The upper end of each suspension shock on a tracked vehicle hangs on a post that sticks out from the hull.

- Datum: a flat 26 mm seat on the hull with a blind M12 thread, 17 mm deep.
- The shock's eye has an 8 mm bore and is 10 mm wide. Its middle lies 43.5 mm from the datum.
- The shock's other end fixes its sideways position, so this eye must be free to float about 0.7 mm each way.
- The eye turns by about one degree. A washer for M5, 10 mm across and 1 mm thick, keeps it on and must be removable.
- Worst load: 1,300 N across the post at the eye, when one wheel carries a whole side of the vehicle.
- Outdoors, wet and muddy.
- Make 2,000 a year.

This is a cantilever with its load at the tip, so it thickens toward the hull. From the 7.94 mm journal in the eye it steps up to 11 mm, then widens steadily to 14 mm and keeps that for the last 8 mm before the collar. There the bending is 1,300 N x 39.5 mm = 51 N m, or 51,000 / 269 = 190 MPa. A 1.5 mm radius softens the corner.

The journal is hollowed by the screw's thread and sees about 200 MPa at its shoulder when the eye has floated outward. Hardened and tempered 42CrMo4 carries both with room for repeated knocks. The post is turned from bar and plated.

The journal is 11.4 mm long for a 10 mm eye, which gives the 0.7 mm of float each way. An M5 thread, 13 mm deep, holds the washer. The M12 stud is 16 mm long, and the 21 mm collar has flats 18 mm across for a spanner.

The post must be screwed in hard. At the seat the bending is 1,300 N x 43.5 mm = 56.6 N m, and in a loose post the stud's 9.55 mm undercut would take it alone: 56,600 / 85.5 = 660 MPa, too much for repeated knocks. The collar stays pressed to the seat all round if the stud pulls with 56,600 / 3.4 = 17 kN, where 3.4 mm is the section modulus of the collar's face over its area. Tighten to 60 N m, which gives about 25 kN, on bare metal and with threadlocker.

The part in CadQuery (millimetres):

```python
"""Shock post."""

import cadquery as cq

pitch = {3: 0.5, 4: 0.7, 5: 0.8, 6: 1, 8: 1.25, 10: 1.5, 12: 1.75}
relief_pitches = 1.5
gauge = 533
hull_half = 215
boss = dict(m=12, d=26, h=8, spigot=18, inside=17, tap=17, drill=20)
wall_v = hull_half - gauge / 2
eye_d = 8
eye_w = 10
pin_play = 0.06
post_half = eye_w / 2 + 0.7
pin_edge, boss_v = 0.4, wall_v + boss["h"]
pin_stud, pin_collar_d, pin_flats = 16, 21, 18
shock_post = dict(flats_l=4, neck=11, shoulder=-post_half - boss_v, journal=eye_d - pin_play, length=post_half - boss_v, m=5, tap=13, drill=16,
                  root=14, root_l=8, blend=1.5)


def tapped_end(m, z, tap, drill, way=-1):
    """Half section of a blind tapped hole from the face at z, from its mouth to the axis."""
    core = round(m - pitch[m], 1) / 2
    return [(m / 2, z), (m / 2, z + way * tap), (core, z + way * tap), (core, z + way * drill), (0, z + way * (drill + 0.6 * core))]


def stud_end(m, length):
    """Half section of a threaded stud below z = 0, with its chamfer and relief."""
    root, relief = m / 2 - 0.7 * pitch[m], relief_pitches * pitch[m]
    return [(0, -length), (root, -length), (m / 2, 0.7 * pitch[m] - length), (m / 2, -relief), (root, -relief), (root, 0)]


def pin_neck(size):
    """Half section of a pin from its collar to its shoulder."""
    r, neck, collar_l = pin_collar_d / 2, size["neck"] / 2, size["flats_l"]
    return [(r, collar_l), (size["root"] / 2, collar_l), (size["root"] / 2, collar_l + size["root_l"]), (neck, size["shoulder"])]


size = shock_post

r, journal, length = pin_collar_d / 2, size["journal"] / 2, size["length"]
outline = [
    *stud_end(boss["m"], pin_stud), (r, 0), *pin_neck(size), (journal, size["shoulder"]), (journal, length - pin_edge), (journal - pin_edge, length),
    *tapped_end(size["m"], length, size["tap"], size["drill"]),
]
corner = (size["root"] / 2, size["flats_l"], 0)
section = (
    cq.Sketch()
    .polygon([*outline, outline[0]])
    .vertices(cq.selectors.NearestToPointSelector(corner))
    .fillet(size["blend"])
    .reset()
)
pin = cq.Workplane("XZ").placeSketch(section).revolve(360, (0, 0, 0), (0, 1, 0))

flats = cq.Workplane("XY").rarray(1, pin_flats + r, 1, 2).rect(2 * r, r).extrude(size["flats_l"])

result = pin.cut(flats)
```
